Three diodes in a fan-cooled power supply shed 23 W and need a heat sink. Datum: the board's surface, the plane of the devices' backs including a 0.3 insulating pad, and a line across the row, 1.3 mm ahead of the first device.

Along the row, the device screws (M3) are at 6.3, 17.8 and 32.5 mm, all 20 above the board. The first two devices are 10 wide and lose 6 W each. The third is 15.9 wide, loses 11 W, and its top is 26.2 up. Their leads are soldered about 3 mm in front of the plane.

The board offers screw holes 5 mm behind the plane, at 5 and 36 along. Room: 21 behind the plane, 12 in front above the devices, 32 high, and from −1 to 43 along, between a small wire plug and the fan. Air flows along the row. 100,000 a year.

Air along the row suits an extrusion, so this is a comb in 6063-T6 aluminium, sawn to 42 mm. That covers the devices with over 1 mm to spare at each end.

A 4 mm spine carries the heat up and down behind the devices and gives the M3 threads their depth. Eleven fins, 1 thick at a pitch of 2.7, reach 16 mm behind it. At screw height the gap opens to 3.8, so the screw tips pass between fins. The two top fins also run 10 mm forward over the devices and use air space that would be empty. They clear the tallest device by 1.1.

The sink stands on a foot 8 wide, tapped from below for the two board screws. The foot is set back 1 mm from the device plane, and the spine ends 1 mm above the board. This keeps bare metal away from the soldered leads.

The part in CadQuery (millimetres):

```python
"""Secondary sink."""

import cadquery as cq

SINK_H = 31
SINK_W = 20
SPINE = 4
EAVES = 10
FIN = 1
FIN_PITCH = 2.7
DEVICE_HOLE = 20
SCREW_ROOM = 3.8
FIN_LEVELS = [DEVICE_HOLE + i * ((SCREW_ROOM + FIN) / 2 + k * FIN_PITCH) for i, count in ((-1, 7), (1, 4)) for k in range(count)]
SINK_SCREW_X, SINK_FOOT = -5, (8, 7.3)
SECONDARY_SINK = (187, 42)
TO_220 = (10, 16, 4.7, 3.4, 3.3)
TO_247 = (15.9, 21, 5, 6.2, 4.5)
RECTIFIER_Y, BLOCKING_Y = (193.3, 204.8), 219.5
SECONDARY_DEVICES = {**dict.fromkeys(RECTIFIER_Y, TO_220), BLOCKING_Y: TO_247}
SECONDARY_SCREWS = (192, 223)

extent = SECONDARY_SINK
devices = SECONDARY_DEVICES
screws = SECONDARY_SCREWS

start, length = extent


def bar(x, z, width, height):
    """Bar along the whole sink, from its low corner in x and z."""
    return cq.Workplane("XZ").moveTo(x, z).rect(width, height, centered=False).extrude(-length)


sink = bar(-SPINE, 1, SPINE, SINK_H - 1)
sink = sink.union(bar(SINK_SCREW_X - SINK_FOOT[0] / 2, 0, *SINK_FOOT))
for z in FIN_LEVELS:
    width = SINK_W + (EAVES if z in FIN_LEVELS[-2:] else -SPINE / 2)
    sink = sink.union(bar(-SINK_W, z - FIN / 2, width, FIN))
sink = sink.edges("|Y").fillet(0.4)

device_holes = (
    cq.Workplane("YZ")
    .pushPoints([(y - start, DEVICE_HOLE) for y in devices])
    .circle(3 / 2)
    .extrude(-SPINE)
)
screw_holes = (
    cq.Workplane("XY")
    .pushPoints([(SINK_SCREW_X, y - start) for y in screws])
    .circle(3 / 2)
    .extrude(SPINE + 0.5)
)

result = sink.cut(device_holes).cut(screw_holes)
```
